A gripping face for a robot's finger, changed by the customer with hand tools.

1. It covers a flat metal paddle, 20 mm wide and 25 mm long.
2. The paddle has four 3 mm holes, 11 mm apart across and 12.5 mm along, centred. After 1.5 mm they open into 4.5 mm seats, 2.5 mm deep. On the pad's side they are countersunk to 4 mm, 0.5 mm deep.
3. It holds an upright plastic sleeve, 38 mm across, at up to 70 °C and with traces of release agent. The sleeve must not be marked.
4. When gripping, the paddle leans 11°, its lower tip toward the sleeve. The tip of the metal is then 3.0 mm from the sleeve, measured level.
5. Force is 16 N, at most 27 N. A friction coefficient of 0.3 is wanted.
6. Left and right pads must be the same; 1,200 are needed a year, plus spares.

Nitrile rubber is soft against the sleeve, should give the friction wanted, and stands 70 °C. At 1,200 a year a simple transfer mould pays, and it forms the fastening too.

A flat pad on a paddle leaning 11° would touch only with its edge. The lower end therefore has a hollow of 20 mm radius, slanted by 11°, that stands upright when gripping. It meets the sleeve over about 15 x 6 mm, or 0.18 MPa at 16 N. The rubber is 3.3 mm thick at the tip, so it is squeezed about 0.2 mm. A crosswise hollow of the same radius runs into it, and the lands between are blended at R4.

Four studs hold the pad. Their 4.3 mm heads catch 0.65 mm a side behind the 3 mm holes, and taper to 2.6 mm to enter them. The necks are 1.3 mm long for a 1.5 mm step, which draws the pad tight. As moulded, each stud has a 12 mm tail to pull, then cut off.

The model, in CadQuery:

```python
"""Pad. Its back lies on z = 0 with the studs above; Y runs along the paddle to its tip. As moulded, the studs have pull tails."""

import cadquery as cq

GRIP = 11  # shut so far on the work
PADDLE_T = 4
PADDLE_W = 20
PADDLE_H = 25
STUD_PITCH_X, STUD_PITCH_Z = 11, 12.5
STUD_HOLE_D = 3
STUD_SEAT_L = 2.5
PAD_T, PAD_CORNER_R, PAD_EDGE_R = 5, 1, 0.6
HOLLOW_R, HOLLOW_DEPTH, HOLLOW_BLEND = 20, 1.5, 4  # crossed hollows for round work
SADDLE_T = 3.3  # rubber under the saddle at the pad's tip; it slants by GRIP, and lies flat on the work for 6 mm
STUD_TIP_D = 2.6
STUD_HEAD_D, STUD_HEAD_L, STUD_BARB_L = 4.3, 2.6, 0.6  # locks 0.65 a side behind the step
STUD_STRETCH = 0.2  # the neck is so much shorter than its hole, and draws the pad tight
STUD_ROOT = 0.4
PULL_TAIL_L = 12  # moulded on each stud to pull its head through, then cut off flush
trimmed = True

neck = PADDLE_T - STUD_SEAT_L - STUD_STRETCH
hollow = HOLLOW_DEPTH - PAD_T - HOLLOW_R


def inboard(at):
    return abs(at.x) < (PADDLE_W - PAD_CORNER_R) / 2 and abs(at.y) < (PADDLE_H - PAD_CORNER_R) / 2


pad = cq.Workplane("XY").rect(PADDLE_W, PADDLE_H).extrude(-PAD_T).edges("|Z").fillet(PAD_CORNER_R)
pad = pad.cut(cq.Workplane("YZ").moveTo(0, hollow).circle(HOLLOW_R).extrude(PADDLE_W, both=True))
pad = pad.cut(cq.Workplane("XZ").moveTo(0, hollow).circle(HOLLOW_R).extrude(PADDLE_H))

# toward the tip the lengthwise hollow slants: a saddle that stands upright when gripping
saddle = (
    cq.Workplane("XZ")
    .moveTo(0, -HOLLOW_R)
    .circle(HOLLOW_R)
    .extrude(PADDLE_H, both=True)
    .rotate((0, 0, 0), (1, 0, 0), GRIP)
    .translate((0, PADDLE_H / 2, -SADDLE_T))
)
pad = pad.cut(saddle)

# the four lands run smoothly into the hollows, and the rim is rounded
pad = pad.faces("<Z").edges().filter(lambda e: inboard(e.Center())).fillet(HOLLOW_BLEND)
pad = (
    pad.edges()
    .filter(lambda e: -PAD_T - 0.1 < e.Center().z < 0.1 - SADDLE_T and not inboard(e.Center()))
    .fillet(PAD_EDGE_R)
)

# studs: their heads lock behind the steps in the paddle
stud = (
    cq.Workplane("XZ")
    .polyline(
        [
            (0, 0),
            (STUD_HOLE_D / 2 + STUD_ROOT, 0),
            (STUD_HOLE_D / 2, STUD_ROOT),
            (STUD_HOLE_D / 2, neck),
            (STUD_HEAD_D / 2, neck),
            (STUD_HEAD_D / 2, neck + STUD_BARB_L),
            (STUD_TIP_D / 2, neck + STUD_HEAD_L),
            (0, neck + STUD_HEAD_L),
        ]
    )
    .close()
    .revolve(360, (0, 0), (0, 1))
)
if not trimmed:
    stud = stud.union(
        cq.Workplane("XY", origin=(0, 0, neck + STUD_HEAD_L)).circle(STUD_TIP_D / 2).extrude(PULL_TAIL_L)
    )
studs = (
    cq.Workplane("XY")
    .rarray(STUD_PITCH_X, STUD_PITCH_Z, 2, 2)
    .eachpoint(lambda loc: stud.val().moved(loc))
)

result = pad.union(studs)
```
